Folded for launch, a satellite's solar wing is held at two points behind the body, each on a support like this; two are made a year. Datum is the aft deck's outer face and the support's centreline on the side wall. The wall has M6 threads 100 and 200 forward at ±45, and the deck's edge, reached through the 8 mm wall, has two 7.5 forward at ±45. A gusset below has M6 threads 40, 135 and 230 aft on the centreline. The release, with a foot 84 x 60 and four M6 on 64 x 40, sits 293 aft, its seat 12 outside the wall. Its cone, 78 above that seat, takes 1.8 kN lengthwise and 0.6 kN outward.

The release has to sit 12 off the wall and 293 beyond the deck, so a flat 12 mm plate lying on the wall reaches it without a bend or a packing piece.

The lengthwise load acts 78 above the plate: 1.8 kN × 78 = 140 N m. The outward load adds about 176 N m at the deck. On a section 140 by 12 that is some 95 MPa even without the gusset, so 6061 is enough. The plate keeps its full 140 width along the wall, then tapers to 70 at the tip, just wider than the release's foot.

Six screws hold it to the body, and the two at the deck are long enough to pass the wall and bite in the deck's edge. The release's threads are blind, 9 deep. The outline is laser-cut with 10 mm corners, and the holes are drilled in a jig.

CAD program (build123d, mm):

```python
"""Outrigger. Carries a wing hold-down behind the aft deck. x runs aft from the deck's outer face, and z outward from the side wall."""

from collections import namedtuple
from build123d import *

UP = (0, 0, 1)
AFT = (0, 1, 0)
RIGHT = (1, 0, 0)
LEFT = (-1, 0, 0)
FOOT = 9  # thickness of the release's foot
CLEARANCE = {3: 3.4, 4: 4.5, 5: 5.5, 6: 6.6, 8: 9, 10: 11}
PITCH = {3: 0.5, 4: 0.7, 5: 0.8, 6: 1, 8: 1.25, 10: 1.5}
BUS_L = 1250
WALL = 8
DECK = 15
OUTRIGGER_T = 12
OUTRIGGER_TIP = 50
YOKE_Y = 655
YOKE_L = 1582
ROOT_Y = 540
HOLD_VS = (490, 1450)


def seat(x, y, z, normal=UP, x_dir=None):
    """A place on a face, with its z out of that face."""
    return Location(Plane((x, y, z), x_dir or (AFT if normal in (RIGHT, LEFT) else RIGHT), normal))


def grid(xs, ys, zs, normal=UP):
    return [seat(x, y, z, normal) for x in xs for y in ys for z in zs]


def both(size):
    return -size, size


STOWED_YS = [2 * ROOT_Y - YOKE_Y - YOKE_L + v for v in HOLD_VS]


class Row(namedtuple("Row", "d length grip seats reach", defaults=[0])):
    """Socket screws of one size: thread, length, clamped thickness, the places of their heads, and the holes' depth if they go right through."""

    def on(self, *places):
        return self._replace(seats=[place * spot for place in places for spot in self.seats])

    def depth(self):
        return self.reach or self.length + 2 * PITCH[self.d]


DECK_YS = (-DECK / 2, DECK / 2 - BUS_L)
OUTRIGGER_SCREWS, RELEASE_SCREWS = Row(6, 20, OUTRIGGER_T, grid((-200, -100), both(45), [OUTRIGGER_T])), Row(6, 16, FOOT, grid(both(32), both(20), [FOOT]))
OUTRIGGER_DECK_SCREWS = Row(6, 35, OUTRIGGER_T + WALL, grid([DECK_YS[0]], both(45), [OUTRIGGER_T]))
OUTRIGGER_RIB_SCREWS = Row(6, 25, OUTRIGGER_T, grid((40, 135, 230), [0], [OUTRIGGER_T]))


def hole(d, depth, *seats):
    with Locations(*seats):
        Cylinder(d / 2, depth, align=(Align.CENTER, Align.CENTER, Align.MAX), mode=Mode.SUBTRACT)


def drill(*rows, at=Location()):
    """The holes of these screws in the piece that stands at `at`: clearance through what is clamped, then the thread."""
    for row in rows:
        seats = row.on(at.inverse()).seats
        hole(CLEARANCE[row.d], row.grip, *seats)
        hole(row.d, row.depth(), *seats)


tip = STOWED_YS[1] + OUTRIGGER_TIP
with BuildPart() as plate:
    with BuildSketch():
        Polygon((-230, -70), (0, -70), (tip, -35), (tip, 35), (0, 70), (-230, 70), align=None)
        fillet(vertices(), 10)
    extrude(amount=OUTRIGGER_T)
    drill(OUTRIGGER_SCREWS, OUTRIGGER_DECK_SCREWS, OUTRIGGER_RIB_SCREWS, RELEASE_SCREWS.on(Pos(STOWED_YS[1], 0, OUTRIGGER_T)))

result = plate.part
```
